The black polypropylene wheels of our barbecue cart are to show a white band on their outer face. Please design the band as a part of its own; 60,000 a year.

The wheel has a flat annular seat for it, from 38 to 53.6 mm radius, 2 mm below the surrounding face. Four 3.5 mm holes go through the seat at 46 mm radius, evenly spaced, where the wall is 2.5 mm thick. Behind the wall the wheel is hollow and open.

It carries no load, but it must not rattle off over paving, and it stays outdoors. It is fixed at our works and never removed. Nothing but the band should show from outside.

White polypropylene, injection moulded, matches the wheel in expansion. Sunlight makes plain polypropylene brittle, and white lacks the carbon black that protects a black wheel, so the ring needs a UV-stabilised outdoor grade. The ring runs from 38 to 53 mm radius and is 2 mm thick, so it lies flush in its seat with 0.6 mm to spare round the outside.

No fixing may show, so four 3 mm pegs on the back pass through the wheel's holes with 0.5 mm of play. Their ends are heat-staked into heads 6 mm across and 1.4 mm high behind the 2.5 mm wall. The heads are much wider than the 3.5 mm holes and can't pull through. Staking needs no screws or glue.

The mould parts at the ring's flat back. The edges therefore taper 2 degrees toward the face and the pegs taper 0.6 degrees the other way, so both halves release without slides. The face's edges are rounded to 0.8 mm.

The program draws the ring as staked. It leaves the mould with plain pegs, without heads. A head takes about 38 mm³, so each peg is moulded about 8.3 mm long, 5.8 mm of it beyond the wheel's wall.

CAD program (CadQuery, mm):

```python
"""Wheel ring."""

import math

import cadquery as cq

WHEEL_WALL = 2.5
RING_R = 53
DISH_R = 38
RING_T = 2
PEGS = 4
PEG_R = 46
PEG_D = 3
PEG_HEAD_D = 6
PEG_HEAD_H = 1.4

ring_draft = RING_T * math.tan(math.radians(2))
peg_draft = WHEEL_WALL * math.tan(math.radians(0.6))

ring = (
    cq.Workplane("XZ")
    .polyline(
        [
            (DISH_R, 0),
            (RING_R, 0),
            (RING_R - ring_draft, RING_T),
            (DISH_R + ring_draft, RING_T),
        ]
    )
    .close()
    .revolve(360, (0, 0), (0, 1))
    .faces(">Z")
    .edges()
    .fillet(0.8)
)

# drafted peg with its head
peg = (
    cq.Workplane("XZ")
    .polyline(
        [
            (0, 0),
            (PEG_D / 2, 0),
            (PEG_D / 2 - peg_draft, -WHEEL_WALL),
            (PEG_HEAD_D / 2, -WHEEL_WALL),
            (PEG_HEAD_D / 2, -WHEEL_WALL - PEG_HEAD_H),
            (0, -WHEEL_WALL - PEG_HEAD_H),
        ]
    )
    .close()
    .revolve(360, (0, 0), (0, 1))
    .faces("<Z")
    .edges()
    .fillet(PEG_HEAD_H / 2)
)

pegs = (
    cq.Workplane("XY")
    .polarArray(PEG_R, 0, 360, PEGS)
    .eachpoint(lambda loc: peg.val().moved(loc))
)

result = ring.union(pegs)
```
